Hot air and exhaust leave a generator through this panel, which also closes its back. Datum: machine centre at ground; x right, y rearward, z up; mm.

The muffler reaches 350 °C. Its sheet cover ends at y 274 in a rectangular rim, x ±106, z 116 to 312, corners 12, faced with 12 mm of soft foam. The panel must press that foam by a third, so that hot air cannot turn back inside. The exhaust ends at y 319 on (x,z) = (−50,170), and is 32 across.

M6 screws hold the panel to the base at (±130,297,100), and to lugs on the side panels at (y,z) = (263,330) and (279,255). The wheel arches reach up to z 143 outside x ±160, and must be shut off from the inside. Fingers must not reach the muffler cover. Nothing may pass y 340. Yearly need: 50,000.

Heat decides the material. PP goes soft in a muffler's exhaust air, so I mould this panel in PA6 with 30 % glass, 3 mm thick.

The grille has slots of 45 x 6 mm, too low for a finger. Fifty-eight of them give about 157 cm² of opening. A solid field surrounds the exhaust, with a 52 mm hole in it that leaves 10 mm of air round the pipe.

Inside, a rectangular rib follows the muffler cover's rim and ends at y 282. The foam would reach y 286, so it is pressed by 4 mm, a third. The rib thins from 2.7 to 1.8 mm toward its edge for draft.

Two angled ribs stand in the gaps to the wheel arches, and the lower corners are cut away for the wheels. The ribs start at the panel's lower edge, z 62, and reach in to 0.7 mm from the base's back, which leans from y 296.3 there to 297.8 at their top. Ribs that ended at y 301 and started at z 80 would stop 3 to 4 mm short of the base and 18 mm above that edge, and leave a slit open to each arch. They keep this reach from x 155 out to x 177 on each side; beyond that, the side panels close the gap. The two base screws sit in 14 mm wells; the four side screws pass through the panel's wings.

CAD program (CadQuery, mm):

```python
"""Rear panel."""

import math

import cadquery as cq

BOTH = (1, -1)
WALL, SEAM, DRAFT = 3, 0.4, math.tan(math.radians(1))
FLOOR_Z = 43
EAVE_Z = 414
ARCH_Z = 143
RIM_X = 178
ROOF = [(302, EAVE_Z, 5), (243, 492, 35), (84, 495, 6), (62, 482, 6), (-273, 475, 28), (-289, EAVE_Z, 3)]
ARCH = [(118, FLOOR_Z, 4), (186, ARCH_Z, 22)]
SIDE = [*ROOF, (-222, 356, 26), (-288, 97, 22), (-256, FLOOR_Z, 10), *ARCH, (305, ARCH_Z, 10), (305, 205, 12), (268, 215, 16), (238, 360, 16)]
REAR = [(62, 304, 196, 10), (150, 319, 196, 10), (210, 319, 192, 10), (230, 315, 186, 10), (358, 287, 186, 10), (389, 289, 182, 8), (EAVE_Z, 301, 181, 8)]
END_BACK = 215
BASE_X, BASE_Y, WELL_X = 193.5, (-262, 296), 163
LEAF = 0.6
SCREW_HOLE = 7
TAILPIPE, HOT_BOX, HOT_Y, FOAM_T = (-50, 170), [(-106, 116, 12), (106, 116, 12), (106, 312, 12), (-106, 312, 12)], (175, 274), 12  # the muffler's cover


def face_on(y):
    return cq.Plane.named("XZ", (0, y, 0))


def oblong(u0, u1, v0, v1, r=0):
    return [(u0, v0, r), (u1, v0, r), (u1, v1, r), (u0, v1, r)]


def inset(corners, d):
    """The outline moved in by d."""
    moved = []
    for p, q, n in zip(corners[-1:] + corners, corners, corners[1:] + corners[:1]):
        a, b = (cq.Vector(e[0] - s[0], e[1] - s[1]).normalized() for s, e in ((p, q), (q, n)))
        k, turn = d / (1 + a.dot(b)), 1 if a.cross(b).z > 0 else -1
        moved.append((q[0] - k * (a.y + b.y), q[1] + k * (a.x + b.x), q[2] and max(q[2] - turn * d, 0.8)))
    return moved


def outline(corners, place):
    """A wire with rounded corners; place turns (u, v) into a point."""
    points = [cq.Vector(place(u, v)) for u, v, _ in corners]
    face = cq.Face.makeFromWires(cq.Wire.makePolygon(points, close=True))
    for point, (_, _, r) in zip(points, corners):
        if r:
            corner = min(face.Vertices(), key=lambda vertex: (vertex.Center() - point).Length)
            face = face.fillet2D(r, [corner])
    return face.outerWire()


def stack(plane, corners, *steps):
    """The outline lofted through steps of (height over the plane, inset)."""
    wires = [outline(inset(corners, d), lambda u, v: plane.toWorldCoords((u, v, h))) for h, d in steps]
    return cq.Workplane(obj=cq.Solid.makeLoft(wires, True))


def peg(plane, d, low, high, slope=0):
    """A round pin along the plane's normal, d across at low."""
    r, height, base = d / 2, high - low, cq.Vector(0, 0, low)
    if slope:
        pin = cq.Solid.makeCone(r, r + slope * height, height, base, cq.Vector(0, 0, 1))
    else:
        pin = cq.Solid.makeCylinder(r, height, base, cq.Vector(0, 0, 1))
    return pin.moved(plane.location)


def twin(shape):
    return shape.mirror("YZ", union=True)


def lean(z):
    return (z - FLOOR_Z) * DRAFT


WING_SEATS = [
    cq.Plane((s * (186 - (y - END_BACK) * DRAFT), y, z), (-s * DRAFT, 1, 0), (s, DRAFT, 0))
    for s in BOTH
    for y, z in ((263, 330), (279, 255))
]
TAIL_SEATS = [cq.Plane((s * 130, BASE_Y[1] + lean(100) + WALL + LEAF, 100), (0, DRAFT, 1), (0, 1, -DRAFT)) for s in BOTH]


def form(t):
    """The body of the rear moulding, moved in by t, open above and below."""
    def plan(z, y, x, c):
        edge = x - (y - c - END_BACK) * DRAFT
        half = [(c - edge, y, 0), (-edge, y - c, 0), (-x - 20 * DRAFT, END_BACK - 20 - 2 * t, 0)]
        return outline(inset(half + [(-u, v, r) for u, v, r in half[::-1]], t), lambda u, v: (u, v, z))

    body = cq.Workplane(obj=cq.Solid.makeLoft([plan(*row) for row in REAR], True))
    for seat in TAIL_SEATS:
        body = body.cut(peg(seat, 14 + 2 * t, -t, 20, 2 * DRAFT))
    return body


panel = form(0).cut(form(WALL))
middle = form(WALL / 2)

# rib that shuts off a wheel arch, from the panel's lower edge up; it ends 0.7 off the base's leaning back
arch = [(WELL_X - 8, REAR[0][0] - 1, 0), (WELL_X - 6, REAR[0][0] - 1, 0), (WELL_X - 6, ARCH_Z + 2, 0), (BASE_X, ARCH_Z + 2, 0), (BASE_X, ARCH_Z + 4, 0), (WELL_X - 8, ARCH_Z + 4, 0)]
back = [(250, FLOOR_Z, 0), (BASE_Y[1] + 0.7, FLOOR_Z, 0), (BASE_Y[1] + 0.7 + lean(160), 160, 0), (250, 160, 0)]
rib = stack(face_on(320), arch, (0, -0.1), (24, 0.25)).intersect(middle).cut(stack(cq.Plane.named("YZ"), back, (0, 0), (240, 0)))

# presses a third into the exhaust seal
reach = 320 - HOT_Y[1] - FOAM_T * 2 / 3
collar = stack(face_on(320), HOT_BOX, (0, -1.35), (reach, -0.9)).cut(stack(face_on(320), HOT_BOX, (0, 1.35), (reach, 0.9)))
panel = panel.union(collar.intersect(middle))

# what the sides and their seams, the front and the wheel arches take
sides = twin(stack(cq.Plane.named("YZ"), SIDE, (RIM_X - 9, -SEAM), (240, -SEAM)))
front = cq.Workplane("XY").box(460, END_BACK + 5 - 150, 500, centered=(True, False, False)).translate((0, 150, 0))
arches = twin(stack(face_on(330), oblong(WELL_X - 3, 240, 0, ARCH_Z), (0, 0), (120, -2)))
panel = panel.cut(sides).cut(front).cut(arches)

# the ribs go in after these cuts, as they reach out to 1 mm from the sides' rims
rims = stack(cq.Plane.named("YZ"), SIDE, (RIM_X - 1, -SEAM), (240, -SEAM))
panel = panel.union(twin(rib.cut(rims)))

# exhaust grille
grille = (
    cq.Workplane(face_on(330)).center(0, 214).rarray(50, 11, 4, 17).rect(45, 6).extrude(55)
    .cut(cq.Workplane(face_on(330)).center(*TAILPIPE).rect(100, 55).extrude(55))
)
tailpipe = cq.Workplane(face_on(330)).center(*TAILPIPE).circle(26).extrude(55)
panel = panel.cut(grille).cut(tailpipe)

for seat in TAIL_SEATS + WING_SEATS:
    panel = panel.cut(peg(seat, SCREW_HOLE, -4, 1))

result = panel
```
